Where a drone motor's three 1.8 mm leads drop into the hollow arm, a small cover must keep twigs off them, stay on in flight and come off by fingernail, without tools. Taking distances from the motor's axis and heights from the seat on the arm, the seat is a shallow recess, 2.1 mm deep at the motor end and 1.1 mm at the far end, open towards the motor and ending at 33.1 mm, 8.8 mm wide at the motor end, 6.8 mm at 24 mm and 4.8 mm at the far end; the lead opening in it is 6 mm wide, from 12.8 to 26 mm. At 18 mm a pocket 8 mm across and 3.6 mm along the arm goes down 15 mm, and widens by 0.6 mm on each side below a depth of 8.6 mm. The motor's bell turns at a radius of 15 mm, from 1.5 mm above the seat, and the propeller sweeps 19 mm above the seat. The yearly need is 800.

Tool-free removal calls for a snap fit, and the undercut pocket offers one. PA12 bends without cracking, and powder printing makes the barbed legs without a tool.

- **Cap:** it fills the recess, with 0.1 mm to spare at each side, and starts at 16.2 mm, 1.2 mm clear of the turning bell. It falls from 4.4 mm high at the motor to 2 mm at the far end, so twigs slide off.
- **Legs:** two, each 3 mm wide, 1.1 mm thick and 11 mm long. They stand 5.6 mm apart inside, so the three leads, 5.4 mm side by side, pass between them.
- **Barbs:** they stand out 0.6 mm and must bend in by 0.5 mm to pass the pocket's sides. Over 9 mm of leg that strains the nylon by 1.5 x 1.1 x 0.5 / 9², or 1 percent.
- **Release:** the barbs' backs slope at 60 degrees instead of standing square, so a pull of some 8 N should free the barbs. That is still to be tested.
- **Width:** the cap is 8.5 mm wide at the motor end. At 9 mm a fingernail can't free the cover: the squeeze there runs over 4.6 mm of the cap's length and averages 0.14 mm over both sides together. If the arm takes half of it, each side is pressed with 1,700 MPa x 0.07 / 9 x 4.6 x 2 mm², or some 120 N, and at a friction of 0.3 the two sides add some 70 N to the barbs' 8 N. Without the squeeze the barbs hold the cover alone, with over 1,000 times its weight of 0.5 g.
- **Lips:** the cap's upright sides alone have no edge that a nail can get under. So each side has a lip from 18 to 24 mm, standing out 1 mm and 1 mm thick, with its underside 2.6 mm above the seat. That gives a nail at least 0.6 mm over the arm.

The model, in FreeCAD:

```python
"""Lead cover. Covers a motor's leads where they go down into the arm. It is meant to snap in, and to come out by fingernail."""

import FreeCAD as App
import Part
from FreeCAD import Vector

COVER_FROM = 16.2
COVER_TO = 33
COVER_ROWS = [(COVER_FROM, 8.5, 4.4), (24, 6.6, 3.8), (COVER_TO, 4.6, 2)]  # from the motor's axis, width, height
LIP_ROWS = [(18, 10), (24, 8.6)]  # from the motor's axis, width over both lips: 1 mm beyond each side of the cap
LIP_Z, LIP_T = 2.6, 1  # underside above the seat, thickness
LEG_AT, LEG, LEG_HALF, LEG_BARB = 18, (3, 1.1, 11), 3.9, 0.6  # the cover's two snap legs: width, thickness, length
BARB_AT, BARB_SLOPE = 8.6, 0.35  # down the leg; the barb's back stands at 60 degrees, and lets go at some 8 N


def outline(left, z=0):
    """A face through the corners (u, v) of the left side and their mirror images."""
    corners = left + [(u, -v) for u, v in left[::-1]]
    return Part.Face(Part.makePolygon([Vector(u, v, z) for u, v in corners + corners[:1]]))


def cover_plan(height):
    plan = outline([(-at, width / 2) for at, width, _ in COVER_ROWS]).extrude(Vector(0, 0, height))
    corners = [e for e in plan.Edges if e.BoundBox.XMax < -COVER_TO + 0.01 and e.BoundBox.ZLength > 1]
    return plan.makeFillet(1.5, corners)


sections = []
for at, width, height in COVER_ROWS:
    centre = Vector(-at, 0, height / 2)
    ellipse = Part.Ellipse(centre + Vector(0, width / 2 + 0.6, 0), centre + Vector(0, 0, height / 2), centre)
    sections.append(Part.Wire(ellipse.toShape()))
cover = Part.makeLoft(sections, True, False, False, 8)
cover = cover.fuse(cover_plan(1.6)).common(cover_plan(10))

# a lip on each side, for a fingernail
lips = outline([(-at, width / 2) for at, width in LIP_ROWS], LIP_Z).extrude(Vector(0, 0, LIP_T))

# two legs, their barbs sloped both ways
width, thickness, length = LEG
inner = LEG_HALF - thickness
profile = [
    (inner, 0),
    (inner, -length),
    (LEG_HALF - 0.1, -length),
    (LEG_HALF + LEG_BARB, -BARB_AT - BARB_SLOPE),
    (LEG_HALF, -BARB_AT),
    (LEG_HALF, 0),
]
points = [Vector(-LEG_AT - width / 2, y, z) for y, z in profile + profile[:1]]
leg = Part.Face(Part.makePolygon(points)).extrude(Vector(width, 0, 0))
other_leg = leg.mirror(Vector(0, 0, 0), Vector(0, 1, 0))

result = cover.fuse([lips, leg, other_leg]).removeSplitter()
Part.show(result)
```
